A hand-worked scissor lift has an inner pair of legs that slides on the base and holds up the free end of the deck. You are designing the leg; 40,000 are needed a year.

All distances run along the leg from its lower rod. That rod, 5 mm in diameter, joins the pair and is fixed in both legs. A second 5 mm rod at 75 mm is the scissor's crossing, and the leg must turn on it. A third at 195 mm is fixed again. The lower end slides on the base, whose surface is 7.1 mm below the lower rod's axis with the leg at 44°. The deck lies on the upper end and must not touch the rod there.

Sideways, the leg has the space between a block face 20 mm from the centre line and the outer leg at 39.3 mm, less 5 mm for a retaining ring. A hard push puts 24 N on the lower rod, and up to 10 N on each leg's upper end if the raised deck, with the leg at 51°, is held at its middle.

A straight 10 mm square strip does this job: crosscut from planed pine to 205 mm and drilled across in a jig. It extends 5 mm beyond each end hole. At 44° its lower corner is then 5 × √2 = 7.1 mm below the rod, which is where the base is, and at the top the wood meets the deck before the 5 mm rod can.

The end holes are 5.1 mm, for rods that are glued. The hole at the crossing is 5.4 mm, so that the leg turns freely there. All have lead-ins to 5.9 mm, which help small hands start a dowel.

Strength is no concern. With the raised deck held, 10 N acts 120 × cos 51° = 75 mm from the crossing and gives 0.75 N m. The section left beside the 5.4 mm hole has a modulus of about 140 mm³, so the stress is 5.4 MPa, which is low for pine. The long edges are eased by 0.5 mm.

The model, in build123d:

```python
"""Inner leg."""

from build123d import *

STRIP = 10  # planed square strip
EASE = 0.5  # radius on the long edges of strips
FIXED_HOLE = 5.1  # a dowel is glued in it
RUN_HOLE = 5.4
HOLE_MOUTH = 5.9  # lead-in of every dowel hole
END = 5  # hole centre to the end of a strip
LINK = 195  # between the end holes
CROSSING = 75  # from the lower hole of a leg


def strip(start, end, thick=STRIP):
    """A planed strip along x, with eased edges."""
    with BuildPart() as bar:
        with BuildSketch(Plane.YZ.offset(start)):
            RectangleRounded(thick, STRIP, EASE)
        extrude(amount=end - start)
    return bar.part


def bore(at, along, d, depth, through=True, mouth=HOLE_MOUTH):
    """What a drill takes away from the point at: the hole, its lead-in at each open end, and the drill's point in a blind one."""
    r, lead = d / 2, max(mouth - d, 0) / 2
    top = [(r + lead, 0), (r, lead)] if lead else [(r, 0)]
    bottom = [(x, depth - z) for x, z in top[::-1]] + [(0, depth)] if through else [(r, depth), (0, depth + 0.3 * d)]
    with BuildPart(mode=Mode.PRIVATE) as cut:
        with BuildSketch(Plane.XZ):
            Polygon((0, 0), *top, *bottom, align=None)
        revolve(axis=Axis.Z)
    return cut.part.moved(Plane(at, z_dir=along).location)


def cross_hole(x, d, thick=STRIP, mouth=HOLE_MOUTH):
    return bore((x, -thick / 2, 0), (0, 1, 0), d, thick, mouth=mouth)


INNER_LEG_HOLES = [(0, FIXED_HOLE), (CROSSING, RUN_HOLE), (LINK, FIXED_HOLE)]
holes = INNER_LEG_HOLES
thick = STRIP

with BuildPart() as bar:
    add(strip(-END, LINK + END, thick))
    add([cross_hole(x, d, thick) for x, d in holes], mode=Mode.SUBTRACT)

result = bar.part
```
